A windowsill marble machine lifts 9.525 mm steel balls in an upright wheel. This plate stands in front of the wheel, carries two shafts and lets balls in and out. Positions are x right and z up, from the desk below the wheel's axis.

- Wheel hub 11.1 mm at (0, 52); drive journal 11.7 mm at (43.3, 26.7); up to 21 N each.
- Balls pass 30.2 mm above and below the wheel's axis. Between, they lean on the plate at 30 to 33 mm radius and should be visible.
- Lower rail, 16 wide, 3 ± 0.2 thick, falling 9.8° rearward; underside z 14 behind.
- Upper rail, 4.8 × 3, sloping 6°, centred at x −5.6, and a track strip, 5 × 3, at x 4.8; both rest at z 72.9.
- Gearbox pip 3.6 mm at (32.6, 30.6).
- Base 3 mm thick, with slots 18.0 and 14.0 long, 3.2 wide, centred at x −21.2 and 20.8.
- Dry room; 3,000 a year.

Every interface lies in one plane, so this is one laser-cut plate of 3 mm MDF, and the laser sets all positions together.

The bearings are plain holes, 11.4 and 12 mm, with 0.3 mm of play. Ball ports are 16 mm. The two sight slots are 4.6 mm wide: a ball leaning there sinks in only 0.6 mm, so it stays in the wheel and can be seen.

The lower rail passes aslant. In the thickest sheet it needs 3.2/cos 9.8° + 3.2 × tan 9.8° = 3.8 mm, so its slot is 4.2 mm high. The upper rail and the strip each get a notch, with a 1 mm high land between them that sets the track's gauge. The window round the hub stops 3.6 mm below those notches, to leave a bar under them.

The hub stands on a post that widens from 18.4 to about 22 mm. Tabs of 18.2 and 14.2 mm press into the base, and being unequal they fit one way only.

CAD program (build123d, mm):

```python
"""Inner frame.

Drawn lying flat, front face up: x is the brief's x, and y is the brief's z, from the desk.
The track strip is the tail of a conical spiral, which is worked out here only to place the tail's notch; there y runs rearward and z up.
"""

from functools import cache
from math import cos, log, pi, radians, sin, tan
from build123d import *

T = 3
LEAD_IN = 0.5  # chamfer on the tabs
GLUE_GAP = 0.2  # play of a rail in its slot
INNER_Y = 41.8
TABS = ((-21.2, 18.2), (20.8, 14.2))  # middle and length; unequal, so that a frame fits one way only
MODULE = 1.7
WHEEL_TEETH, PINION_TEETH = 50, 9
CENTRES = MODULE * (WHEEL_TEETH + PINION_TEETH) / 2
MESH_ANGLE = -30.3  # from the wheel's axis to the pinion's
WHEEL_Z = 52
PINION_X, PINION_Z = CENTRES * cos(radians(MESH_ANGLE)), WHEEL_Z + CENTRES * sin(radians(MESH_ANGLE))
FRAME_R, LOBE_R = 41.3, 10.6
FOOT_LEFT, FOOT_RIGHT = -34.2, 31.6
WAIST = (-37.4, 27.5)  # where the left edge changes its curve
LOBE_ROOT = -16  # angle on the rim at which the pinion's lobe begins
LOBE_FROM, LOBE_TO = 63, -74  # the lobe's arc about the pinion
WINDOW_R, WINDOW_TOP = 23.4, 17.3
POST_R, POST_FOOT = 9.2, 11.2  # the post that carries the hub
ARC_R, ARC_W, ARC_SPAN = 31.7, 4.6, 120  # the two sight slots
FRONT_BEARING_D = 11.4
PINION_BEARING_D = 12
PORT_D, PORT_R = 16, 30.2  # ball ports above and below the hub
TOP_SILL, TOP_SLOT_H = 72.9, 3.6  # under the upper port, the top rail and the spiral's tail each lie in a notch
GAUGE_LAND_H = 1  # the land between those notches sets the track's gauge
BOTTOM_SILL, BOTTOM_SLOT_H = 14, 4.2  # takes the bottom rail aslant, in the thickest sheet and with its glue
PIP_HOLE_D = 4
SPIRAL_X, SPIRAL_Y = 0, -3  # its axis at the last step
SPIRAL_BANK = 0.9  # the strip falls outward by this share of its gradient, which keeps a ball on it
SPIRAL_R0, SPIRAL_PITCH, STRIP_W = 5.2, 5.35, 5  # outer edge at angle 0, growth a turn, width
LAST_STEP = 540
SPIRAL_TOP = 2160
DIP_AT, DIP_SLANT, DIP = 450, -25, 11  # near its inner end the strip dips, so that no ball comes to rest there
SPIRAL_Z, SPIRAL_DROP, SPIRAL_TILT = 37.2, 7.75, 0.5  # height at the last step, fall a turn, half the height of the left side over the right
TAIL_SWEEP_R, TAIL_STRAIGHT, TAIL_HOOK_R, TAIL_ANGLE = 38.5, 11, 9, 57
TAIL_END_Y = INNER_Y + T - 0.2
RAIL_W = 16
TOP_RAIL_W, TOP_RAIL_SLOPE = 4.8, 6
DIAMOND_AT = 1887  # angle on the spiral of the diamond, a spacer between the strip and the top rail
SEAT_SPAN, SEAT_BLEND = 13, 25  # degrees each way that the strip lies parallel to the top rail there, and twists back
MOTOR_TILT = 20
PIP_X = -11.4


def polar(radius, angle, centre=(0, 0)):
    return Vector(centre[0] + radius * cos(radians(angle)), centre[1] + radius * sin(radians(angle)))


def tab(x, length):
    """A tab that goes down through the base, with a lead-in at each end."""
    with BuildSketch(mode=Mode.PRIVATE) as tongue:
        with Locations((x, T / 2)):
            Rectangle(length, T)
        chamfer(tongue.vertices().group_by(Axis.Y)[0], LEAD_IN)
    return tongue.sketch


def frame_sketch(bearing_d, window_top):
    """What this plate shares with the one behind the wheel: outline, tabs, sight slots, window, hub post and bearings."""
    hub, pinion = (0, WHEEL_Z), (PINION_X, PINION_Z)
    with BuildSketch(mode=Mode.PRIVATE) as window:
        Circle(WINDOW_R)
        with Locations((0, window_top)):
            Rectangle(2 * WINDOW_R, WINDOW_R, align=(Align.CENTER, Align.MIN), mode=Mode.SUBTRACT)
        Circle(POST_R, mode=Mode.SUBTRACT)
        Polygon((-POST_R, 0), (-POST_FOOT, -WINDOW_R), (POST_FOOT, -WINDOW_R), (POST_R, 0), align=None, mode=Mode.SUBTRACT)
    with BuildSketch(mode=Mode.PRIVATE) as frame:
        with BuildLine():
            rim = CenterArc(hub, FRAME_R, LOBE_ROOT, 180 - LOBE_ROOT)
            upper = TangentArc(rim @ 1, WAIST, tangent=rim % 1)
            TangentArc(WAIST, (FOOT_LEFT, T), tangent=upper % 1)
            Line((FOOT_LEFT, T), (FOOT_RIGHT, T))
            lobe = CenterArc(pinion, LOBE_R, LOBE_FROM, LOBE_TO - LOBE_FROM)
            Line(rim @ 0, lobe @ 0)
            neck = PolarLine(lobe @ 1, LOBE_R / 2, direction=lobe % 1)
            TangentArc(neck @ 1, (FOOT_RIGHT, T), tangent=neck % 1)
        make_face()
        for x, length in TABS:
            add(tab(x, length))
        for side in (0, 180):
            with BuildLine(mode=Mode.PRIVATE) as sight:
                CenterArc(hub, ARC_R, side - ARC_SPAN / 2, ARC_SPAN)
            SlotArc(sight.edge(), ARC_W, mode=Mode.SUBTRACT)
        with Locations(hub):
            add(window.sketch, mode=Mode.SUBTRACT)
            Circle(bearing_d / 2, mode=Mode.SUBTRACT)
        with Locations(pinion):
            Circle(PINION_BEARING_D / 2, mode=Mode.SUBTRACT)
    return frame.sketch


def coil_radius(angle):
    """Of the strip's outer edge."""
    return SPIRAL_R0 + SPIRAL_PITCH * angle / 360


def ease(share):
    """From 0 to 1, without a kink at either end."""
    share = min(max(share, 0), 1)
    return share**2 * (3 - 2 * share)


def coil_point(angle, inset):
    """A point half way through the sheet, so far in from the strip's outer edge.

    Past the last step the strip runs flat, and dips once more. Under the diamond it lies parallel to the top rail.
    """
    radius, middle = coil_radius(angle) - inset, coil_radius(max(angle, LAST_STEP)) - STRIP_W / 2
    share = radius / middle
    turn = radians(angle - LAST_STEP)
    climb, out = (turn, share) if turn > 0 else (sin(turn) * share, cos(turn) * share)
    rise = SPIRAL_DROP / (2 * pi) * (climb - SPIRAL_BANK * (out - 1))
    if angle < DIP_AT + 45:
        past = (polar(radius, angle) - polar(coil_radius(DIP_AT) - STRIP_W / 2, DIP_AT)).dot(polar(1, DIP_AT - 90 + DIP_SLANT))
        rise -= tan(radians(DIP)) * max(past, 0)
    centre = (SPIRAL_X + SPIRAL_DROP * SPIRAL_TILT / SPIRAL_PITCH * log(middle / (coil_radius(LAST_STEP) - STRIP_W / 2)), SPIRAL_Y)  # the cone leans with its turns
    point = polar(radius, angle, centre) + Vector(0, 0, SPIRAL_Z + rise - SPIRAL_TILT * cos(radians(angle)) * share)
    seat_z = TOP_SILL + (point.Y - INNER_Y) * tan(radians(TOP_RAIL_SLOPE)) - (T + T / 2) / cos(radians(TOP_RAIL_SLOPE))
    return point + Vector(0, 0, seat_z - point.Z) * ease(1 - (abs(angle - DIAMOND_AT) - SEAT_SPAN) / SEAT_BLEND)


@cache
def tail_path():
    """The tail's middle line from above: it sweeps round behind the cone and hooks into the upper port."""
    start = coil_point(SPIRAL_TOP, STRIP_W / 2)
    with BuildLine(mode=Mode.PRIVATE) as path:
        sweep_arc = JernArc((start.X, start.Y), (0, 1), TAIL_SWEEP_R, TAIL_ANGLE)
        straight = PolarLine(sweep_arc @ 1, TAIL_STRAIGHT, direction=sweep_arc % 1)
        hook = JernArc(straight @ 1, straight % 1, TAIL_HOOK_R, -TAIL_ANGLE)
        Line(hook @ 1, ((hook @ 1).X, TAIL_END_Y))
    return path.wire()


rail_x, tail_x = (TOP_RAIL_W - RAIL_W) / 2, (tail_path() @ 1).X
with BuildPart() as frame:
    with BuildSketch():
        add(frame_sketch(FRONT_BEARING_D, WINDOW_TOP))
        with Locations((0, WHEEL_Z + PORT_R), (0, WHEEL_Z - PORT_R)):
            Circle(PORT_D / 2, mode=Mode.SUBTRACT)
        for x, z, width, height in ((0, BOTTOM_SILL, RAIL_W, BOTTOM_SLOT_H), (rail_x, TOP_SILL, TOP_RAIL_W, TOP_SLOT_H), (tail_x, TOP_SILL, STRIP_W, TOP_SLOT_H),
                                    (0, TOP_SILL + GAUGE_LAND_H, RAIL_W / 2, TOP_SLOT_H)):
            with Locations((x, z)):
                Rectangle(width + GLUE_GAP, height, align=(Align.CENTER, Align.MIN), mode=Mode.SUBTRACT)
        with Locations(polar(PIP_X, -MOTOR_TILT, (PINION_X, PINION_Z))):
            Circle(PIP_HOLE_D / 2, mode=Mode.SUBTRACT)
    extrude(amount=T)

result = frame.part
```
